- The rigid middle of a mecanum wheel's roller, inside a soft tread moulded on it.
- Datum: the roller's middle. Tread: 65 mm long, 26 mm across at the middle and 19.3 mm at the ends, with a curved profile.
- Bearings: two at each end, 13 mm outside and 5 mm wide, filling 21 to 31 mm from the middle. Their inner rings stop on the axle at 21 mm, and nothing else may stop them first.
- Axle: 10 mm thick between the bearings, standing still.
- Load: up to 981 N on the tread, as far as 29 mm from the middle; with the drive's push, 1.2 kN on one bearing pair.
- The mould must be able to centre the core.
- Splashed indoors. 4,800 a year.

At the roller's end, 19.3 mm must hold a 13 mm bearing, the core and the tread. The core takes 14.6 mm there, a wall of 0.8 mm, and leaves 2.4 mm of tread. Toward the middle it swells to 20 mm along an arc like the tread's own, so the tread stays 2.4 to 3 mm thick and wears evenly.

Aluminium is strong enough. With 981 N at the middle of a 52 mm span, the 20 mm section sees 12,750 / 700 = 18 MPa. Every surface is round, so the core is turned from bar, one seat with the crown and the other in soft jaws.

The seats are 12.99 mm, for a light press, and also centre the core on pins in the mould. Their floors lie 20.95 mm from the middle, 0.05 mm behind the bearings, which therefore stop on the axle. The 11.5 mm bore clears the axle by 0.75 mm all round.

CAD program (CadQuery, mm):

```python
"""Roller core."""

import cadquery as cq

ROLLER_L = 65
CORE_END_D = 14.6
CORE_MID_D, CORE_BORE = 20, 11.5  # crowned like the tread
ROLLER_BEARING = (6, 13, 5)  # 686-2RS: bore, outside, width
ROLLER_BEARING_SUNK = 1.5
ROLLER_BEARING_AT = ROLLER_L / 2 - ROLLER_BEARING_SUNK - 2 * ROLLER_BEARING[2]  # two at each end, the second
CORE_SEAT_AT = ROLLER_BEARING_AT - 0.05  # the bearings stop on the axle first, so that clamping their inner rings never presses on the balls
LEAD_IN = 0.3
BEARING_PRESS = 0.01


def seat_d(bearing):
    """The bore that a bearing's outer ring is pressed into."""
    return bearing[1] - BEARING_PRESS


CORE_LAND = 1.5


def core_section():
    end, seat, bearing = ROLLER_L / 2, CORE_SEAT_AT, seat_d(ROLLER_BEARING) / 2
    return (
        cq.Workplane("XZ")
        .moveTo(CORE_END_D / 2, -(end - CORE_LAND))
        .threePointArc((CORE_MID_D / 2, 0), (CORE_END_D / 2, end - CORE_LAND))
        .lineTo(CORE_END_D / 2, end)
        .lineTo(bearing + LEAD_IN, end)
        .lineTo(bearing, end - LEAD_IN)
        .lineTo(bearing, seat)
        .lineTo(CORE_BORE / 2, seat)
        .lineTo(CORE_BORE / 2, -seat)
        .lineTo(bearing, -seat)
        .lineTo(bearing, -(end - LEAD_IN))
        .lineTo(bearing + LEAD_IN, -end)
        .lineTo(CORE_END_D / 2, -end)
        .close()
    )


core = core_section().revolve(360, (0, 0, 0), (0, 1, 0))

result = core
```
